Turns a geared motor's rotation into the stroke of a gripper's push rod. Datum: the upper face of the thrust collar, up positive.

- Two thrust bearings, 4 mm bore and 4 mm high, one against each face of a 1 mm collar; both slip on from the ends
- Bronze nut, 5.6 mm long, travels between 4.4 and 25.9 mm; its thread is cut to suit the screw, 4 mm nominal
- The nut must cover 16 mm within 1 s at 1,200 rpm
- 100 N on the nut must not turn the screw back; greased friction 0.12
- Drive: reducer shaft with two flats 1.56 mm apart, its housing face at −8 mm, its tip at −4.9 mm
- Torque 33 mN m rated, 53 mN m peak
- Yearly need: 500

Speed and self-locking pull the lead in opposite directions. At 1,200 rpm a 0.7 mm lead takes 1.14 s for the stroke; 0.9 mm takes 0.89 s. M4 x 0.9 has a lead angle of 4.8°, against a friction angle of 7.9° on its 60° flanks, so it still locks.

The collar is 7 mm across. The rest is 3.98 mm, so the upper bearing slips over the thread's crests onto a plain journal, and the lower one goes on from below. The thread starts at 3.4 mm, below the nut's lowest position, and the screw ends at 26 mm.

The lower end stops 0.3 mm short of the reducer. A slot 1.6 mm wide and 3 mm deep takes the flatted shaft. It passes torque and leaves the thrust to the bearings.

The screw is turned and threaded from 303 stainless against a tailstock. The slot is milled last.

The model, in FreeCAD:

```python
"""Lead screw. Its collar runs between two thrust bearings. The upper one slips on over the thread's crests, the lower one over the plain tail."""

import FreeCAD as App
import Part
from FreeCAD import Vector

LEAD_IN = 0.3
SCREW_D = 4
SCREW_LENGTH = 26
SCREW_PLAY = 0.02
SCREW_COLLAR = (7, 1)
SCREW_TAIL = 6.7
SCREW_SLOT = (1.6, 3)


def end_edges(part):
    return [e for e in part.Edges if isinstance(e.Curve, Part.Circle)]


end = -SCREW_COLLAR[1] - SCREW_TAIL
screw = Part.makeCylinder((SCREW_D - SCREW_PLAY) / 2, SCREW_LENGTH - end, Vector(0, 0, end))
screw = screw.makeChamfer(LEAD_IN, end_edges(screw))
collar = Part.makeCylinder(SCREW_COLLAR[0] / 2, SCREW_COLLAR[1], Vector(0, 0, -SCREW_COLLAR[1]))
screw = screw.fuse(collar).removeSplitter()
# for the reducer's flatted shaft
slot = Part.makeBox(2 * SCREW_D, *SCREW_SLOT, Vector(-SCREW_D, -SCREW_SLOT[0] / 2, end))
screw = screw.cut(slot)

result = screw
Part.show(result)
```
